A toy robot's forearm shoots a dart when the child presses a button on top. The button should itself hold the cocked plunger and let it go; 100,000 a year.

Datum is the plunger's axis, heights upward. The plunger is 8.6 across and passes through the button's place. It is pushed back by hand to cock it, and then presses forward with 7 N. The button moves straight up and down in a slot 3.9 long in the direction of the bore and 6.3 wide, through a roof whose top is 20.4 high. Below that it has 4.1 between guide ribs.

Stops at 8.2 above and 7.7 below, each beginning 3.3 to either side of the middle, limit its stroke. A return spring, 4 outside and 3.3 inside, stands on a seat at -12.4 and is 6.8 long with the button up. A press of about 4 N should fire it.

The plunger has to pass through the button, so the button is a flat frame, 3.6 thick, with a window. Acetal slides well, both in the guides and under the loaded plunger.

The window is 9.2 wide. Its lower edge lies at -3.1 and so stands 1.2 in the plunger's way. That edge is the catch. Pressing moves the frame down 2.1, from one stop to the other, and clears the plunger by 0.9. On the front side the edge slopes away, so the plunger pushes the button down by itself as it is cocked.

The frame is 12.6 wide and runs from -5.6 to 8.2, which gives it shoulders for both stops. A stem 6 wide rises to 24. It stands 3.6 out of the roof, and 1.5 when pressed.

Below, a tongue of 2.2 x 2.2 centres the spring. It is 3.1 across its corners and the spring 3.3 inside, which leaves 0.2 of play. A tongue 2.6 wide would be 3.4 across, and the coils would bind on it. The spring and the friction of 7 N, on the catch and again on the guide ribs, together ask for 4 to 5 N, so a test must confirm the press.

The model, in build123d:

```python
"""Fire button. y is up from the bore and z forward; the plunger passes through its window."""

import math
from build123d import *

RIB_DRAFT = 0.7
BUTTON_T = 3.6
BUTTON_TOP = 24
BUTTON_TRAVEL = 2.1
PLUNGER_R = 4.3
CATCH_V = -3.1
FRAME_V = (-5.6, 8.2)
FRAME_HALF = 6.3
SIDE = Location(Plane.YZ)


def tan(degrees):
    return math.tan(math.radians(degrees))


def oblong(a0, a1, b0, b1, radius=0):
    return [(a0, b0, radius), (a1, b0, radius), (a1, b1, radius), (a0, b1, radius)]


def outline(corners, grow=0.0, z=0.0):
    """The wire through corners at height z, moved outward by grow."""
    spots = [Vector(c[0], c[1], z) for c in corners]
    turn = math.copysign(1, sum(a.X * b.Y - a.Y * b.X for a, b in zip(spots, spots[1:] + spots[:1])))
    runs = []
    for k, corner in enumerate(corners):
        a, b = (spots[k] - spots[k - 1]).normalized(), (spots[(k + 1) % len(spots)] - spots[k]).normalized()
        tip = spots[k] + (a + b).cross(Vector(0, 0, turn)) * (grow / (1 + a.dot(b)))
        if len(corner) < 3 or not corner[2]:
            runs.append([tip])
            continue
        radius, half = max(corner[2] + grow * math.copysign(1, turn * a.cross(b).Z), 0.1), math.acos(a.dot(b)) / 2
        runs.append([tip - a * (radius * math.tan(half)),
                     tip + (b - a).normalized() * (radius / math.cos(half) - radius), tip + b * (radius * math.tan(half))])
    edges = []
    for run, after in zip(runs, runs[1:] + runs[:1]):
        if len(run) > 1:
            edges.append(Edge.make_three_point_arc(*run))
        edges.append(Edge.make_line(run[-1], after[0]))
    return Wire(edges)


def prism(corners, z0, z1, draft=RIB_DRAFT, grow=0.0):
    """The outline drawn from z0 to z1, narrowing by draft on the way."""
    if not draft:
        return Solid.extrude(Face(outline(corners, grow, z0)), (0, 0, z1 - z0))
    rims = [outline(corners, grow, z0), outline(corners, grow - abs(z1 - z0) * tan(draft), z1)]
    if any(any(corner[2:]) for corner in corners):
        return Solid.make_loft(rims, ruled=True)
    flats = [Wire.make_polygon([a @ 0, a @ 1, b @ 1, b @ 0]) for a, b in zip(*(rim.edges() for rim in rims))]
    return Solid(Shell([Face(wire) for wire in (*rims, *flats)]))


low, high = FRAME_V
with BuildPart() as button:
    with BuildSketch():
        add(Face(outline([(-FRAME_HALF, low, 0.6), (-1.1, low), (-1.1, low - 3, 0.6), (1.1, low - 3, 0.6), (1.1, low), (FRAME_HALF, low, 0.6),
                          (FRAME_HALF, high, 0.6), (3, high),
                          (3, BUTTON_TOP, 1.4), (-3, BUTTON_TOP, 1.4), (-3, high), (-FRAME_HALF, high, 0.6)])))
        add(Face(outline(oblong(-PLUNGER_R - 0.3, PLUNGER_R + 0.3, CATCH_V, PLUNGER_R + BUTTON_TRAVEL + 0.3, 0.5))), mode=Mode.SUBTRACT)
    extrude(amount=BUTTON_T)
    add(SIDE * prism([(CATCH_V, 0.8), (CATCH_V + 0.5, 0.8), (CATCH_V + 0.5, BUTTON_T + 0.1), (CATCH_V - 1.5, BUTTON_T + 0.1)],
                     -PLUNGER_R, PLUNGER_R, 0), mode=Mode.SUBTRACT)  # lead-in
    add([prism(oblong(-2, 2, low - 4, low), z0, z0 + 1.7, 0) for z0 in (-1, BUTTON_T - 0.7)], mode=Mode.SUBTRACT)  # leaves a tongue for the spring

result = button.part
```
